Slack cables hang behind the turning waist of a welding robot. This guard keeps them out of the gap between the waist and the fixed base below. Datum: waist axis at the deck's face; x forward, y left, z up; mm.

- Deck: flat out to radius 100, with M6 threads at (−78, ±25).
- Under it, the waist's disc reaches radius 167 between z −30 and −86.
- Cover the rear out to x −210, about 150 wide, and shield both rear corners down to z −80.
- Outside the disc, fixed parts of the base begin at z −105.
- Keep clear of a motor well at x above −50, and of a cable post whose foot lies at y below −79.
- A hand may lean on the rear edge with 200 N.
- Turns with the waist; spatter and dust. 400 a year.

This is a cover with two turned-down corners, so one laser-cut blank with two bends does it, with no press tool. The steel is DD11, hot-rolled and pickled, as cold-rolled DC01 is normally sold only up to 3 mm. It bends tightly without cracking, here at an inside radius equal to its thickness.

The leaning hand sets that thickness. The plate overhangs the deck by about 112 mm and is 126 mm wide at the deck's edge. At 4 mm, 200 × 112 / (126 × 4² / 6) ≈ 67 MPa.

The plate starts narrow between well and post and then widens. Its flat runs from y −68 to 88, so its right edge stays 11 mm clear of the post's foot in plan. The two skirts are 52 mm long and hang to z −82. They begin at x −160, where they pass the disc's rim with at least 8 mm to spare, and end more than 20 mm above the base. Their lower corners are rounded. Tumbling breaks the edges before painting, which spares the cables.

The part in CadQuery (millimetres):

```python
"""Guard."""

import math
import cadquery as cq

CLEAR = {3: 3.4, 4: 4.5, 5: 5.5, 6: 6.6, 8: 9, 10: 11, 12: 13.5, 16: 18.5, 20: 22}

GUARD_T = 4
GUARD_SCREWS = [(-78, -25), (-78, 25)]

radius = GUARD_T  # inside the bends
outer = radius + GUARD_T
diagonal = math.sqrt(0.5)

panel = (
    cq.Workplane("XY")
    .polyline([(-66, -38), (-66, 38), (-120, 88), (-212, 88), (-212, -68), (-120, -68)])
    .close()
    .extrude(GUARD_T)
    .edges("|Z").edges("<<X[1]").fillet(8)
    .edges("|Z").edges(">X").fillet(5)
    .faces(">Z").workplane(origin=(0, 0, 0))
    .pushPoints(GUARD_SCREWS)
    .hole(CLEAR[6])
)

# A skirt with its bend, drawn in section and rounded at its free corners
skirt = (
    cq.Workplane("YZ", origin=(-212, 0, 0))
    .moveTo(88, 0)
    .lineTo(88, GUARD_T)
    .threePointArc((88 + outer * diagonal, -radius + outer * diagonal), (88 + outer, -radius))
    .lineTo(88 + outer, -radius - 78)
    .lineTo(88 + radius, -radius - 78)
    .lineTo(88 + radius, -radius)
    .threePointArc((88 + radius * diagonal, -radius + radius * diagonal), (88, 0))
    .close()
    .extrude(52)
    .edges("|Y and <Z").fillet(4)
)

result = panel.union(skirt).union(skirt.mirror("XZ", (0, 10, 0)))
```
